A cable hole in a desk top has a fixed liner and needs a cover that lets cables out while it is shut. It is pulled off by hand to pass a plug, then pressed back; 5,000 a year.

Datum: the liner's rim, and the centre of its recess. The recess is a round-ended slot, 110.4 x 55.4 mm, narrowing by 0.2 mm toward a ledge 9 mm down. Just above the ledge are four windows, 6 mm wide and 2.1 mm high, at x = ±25 in both long sides.

The cover should be flush with the rim. Cables up to 7 mm thick leave along one long side, and the opening should close again, at least roughly, once they are gone. Whatever a cable pushes aside may be bent through 60 degrees.

Parts of this cover must bend again and again, so it is moulded in PP. It is a 110 x 55 mm cap, 9 mm deep to stand on the ledge, with a 1.2 mm face and skirt.

Slits in the skirt free four tabs, 5 mm wide, whose 0.6 mm beads snap into the windows. Both flanks of a bead slope, so the cover goes in and comes out by hand.

Three slits in the face, 1.5 mm wide and 18 mm long, leave two tongues on one long side; the skirt below them is cut away for the cables. Each tongue bends on five thin webs in a row, 0.4 to 0.25 mm thick and 2 mm long. Shared equally, 60 degrees is 12 degrees a web: 0.4 x 0.21 / (2 x 2) is 2 percent strain. A single web would see about 10 percent and stay bent.

CAD program (FreeCAD, mm):

```python
"""Oval lid."""

import math

import FreeCAD as App
import Part
from FreeCAD import Vector

OVAL = dict(l=110, w=55, pitch=21)
SLIT_L, SLIT_W, SLIT_HOOK = 18, 1.5, 3
LID_T, LID_H, LID_PLAY = 1.2, 9, 0.2
WEB_TS = (0.4, 0.3, 0.3, 0.25, 0.25)
WEB_L = 2
WEB_PITCH = 3
TAB_W, BEAD_H, BEAD_LEAD, BEAD_BACK = 5, 0.6, 1.5, 0.8  # four beaded tabs of the skirt snap into windows of the sleeve
DRAFT = 0.6


def prism(points, direction):
    return Part.Face(Part.makePolygon(points + points[:1])).extrude(direction)


def line(a, b):
    return Part.LineSegment(a, b).toShape()


def arc(a, b, c):
    return Part.Arc(a, b, c).toShape()


def grommet_outline(kind, grow, height):
    """The lid's outline, grown all round."""
    length, width = kind["l"] + 2 * grow, kind["w"] + 2 * grow
    x = (length - width) / 2
    r = width / 2
    top_r = r - height * math.tan(math.radians(DRAFT))
    body = prism([
        Vector(-x, -r, -LID_H), Vector(-x, r, -LID_H),
        Vector(-x, top_r, height - LID_H), Vector(-x, -top_r, height - LID_H),
    ], Vector(2 * x, 0, 0))
    half_cone = Part.makeCone(r, top_r, height, Vector(0, 0, -LID_H), Vector(0, 0, 1), 180)
    ends = [
        half_cone.rotated(Vector(0, 0, 0), Vector(0, 0, 1), -side * 90).translated(Vector(side * x, 0, 0))
        for side in (-1, 1)
    ]
    return body.multiFuse(ends).removeSplitter()


def drafted_block(x, y, length, width):
    """Block from the rim up to the underside of the lid's plate."""
    height = LID_H - LID_T
    inset = height * math.tan(math.radians(DRAFT))
    a, b = length / 2, width / 2
    block = Part.makeWedge(
        -a, 0, -b, inset - b, inset - a,
        a, height, b, b - inset, a - inset,
    )
    return block.rotated(Vector(0, 0, 0), Vector(1, 0, 0), 90).translated(Vector(x, y, -LID_H))


def tab_xs(kind):
    """The lid's tabs stand next to its tongues, and opposite."""
    return [side * (kind["pitch"] + SLIT_W + TAB_W / 2) for side in (-1, 1)]


def lid_blank(kind):
    return grommet_outline(kind, 0, LID_H)


kind = OVAL

edge, pitch = -kind["w"] / 2, kind["pitch"]
root = edge + SLIT_L
crest = BEAD_LEAD - LID_H

cover = lid_blank(kind)
for x in tab_xs(kind):
    tab = prism([
        Vector(x - TAB_W / 2, y, z) for y, z in [
            (edge, -LID_H), (-edge, -LID_H), (BEAD_H - edge, crest), (-edge - LID_PLAY / 2, crest + BEAD_BACK),
            (edge + LID_PLAY / 2, crest + BEAD_BACK), (edge - BEAD_H, crest),
        ]
    ], Vector(TAB_W, 0, 0))
    cover = cover.fuse(tab).removeSplitter()

hollow = grommet_outline(kind, -LID_T, LID_H - LID_T)
top_edges = [e for e in hollow.Edges if all(v.Z > -LID_T - 0.01 for v in e.Vertexes)]
hollow = hollow.makeFillet(LID_T / 2, top_edges)
cover = cover.cut(hollow)

# room under the tongues, and slits that free the tabs
room = drafted_block(0, edge, 2 * pitch + 2 * SLIT_W, SLIT_L)
cover = cover.cut(room)
inner_x = pitch + SLIT_W / 2
outer_x = inner_x + TAB_W + SLIT_W
for x, y in [
    (-outer_x, edge), (outer_x, edge),
    (-outer_x, -edge), (-inner_x, -edge), (inner_x, -edge), (outer_x, -edge),
]:
    cover = cover.cut(drafted_block(x, y, SLIT_W, 4 * LID_T))

for n, web in enumerate(WEB_TS):
    groove = Part.makeBox(
        2 * pitch, WEB_L, LID_T, Vector(-pitch, root - n * WEB_PITCH - WEB_L, -web - LID_T)
    )
    cover = cover.cut(groove)

half = SLIT_W / 2
down = Vector(0, 0, -LID_T)

middle_slit = Part.makeBox(SLIT_W, SLIT_L + 2, LID_T, Vector(-half, edge - 2, -LID_T))
cross_slit = Part.Face(Part.Wire([
    line(Vector(-SLIT_HOOK, root - half, 0), Vector(SLIT_HOOK, root - half, 0)),
    arc(Vector(SLIT_HOOK, root - half, 0), Vector(SLIT_HOOK + half, root, 0), Vector(SLIT_HOOK, root + half, 0)),
    line(Vector(SLIT_HOOK, root + half, 0), Vector(-SLIT_HOOK, root + half, 0)),
    arc(Vector(-SLIT_HOOK, root + half, 0), Vector(-SLIT_HOOK - half, root, 0), Vector(-SLIT_HOOK, root - half, 0)),
])).extrude(down)

# hooked slit, with a round end
bend_x, bend_y = pitch - SLIT_HOOK, root - SLIT_HOOK
outer_mid = (SLIT_HOOK + half) * math.sqrt(0.5)
inner_mid = (SLIT_HOOK - half) * math.sqrt(0.5)
p1 = Vector(pitch + half, edge - 2, 0)
p2 = Vector(pitch + half, bend_y, 0)
p3 = Vector(bend_x, root + half, 0)
p4 = Vector(bend_x - 1, root + half, 0)
p5 = Vector(bend_x - 1, root - half, 0)
p6 = Vector(bend_x, root - half, 0)
p7 = Vector(pitch - half, bend_y, 0)
p8 = Vector(pitch - half, edge - 2, 0)
slit = Part.Face(Part.Wire([
    line(p1, p2),
    arc(p2, Vector(bend_x + outer_mid, bend_y + outer_mid, 0), p3),
    line(p3, p4),
    arc(p4, Vector(bend_x - 1 - half, root, 0), p5),
    line(p5, p6),
    arc(p6, Vector(bend_x + inner_mid, bend_y + inner_mid, 0), p7),
    line(p7, p8),
    line(p8, p1),
])).extrude(down)
cover = cover.cut(middle_slit).cut(cross_slit).cut(slit).cut(slit.mirror(Vector(0, 0, 0), Vector(1, 0, 0)))

result = cover.removeSplitter()
Part.show(result)
```
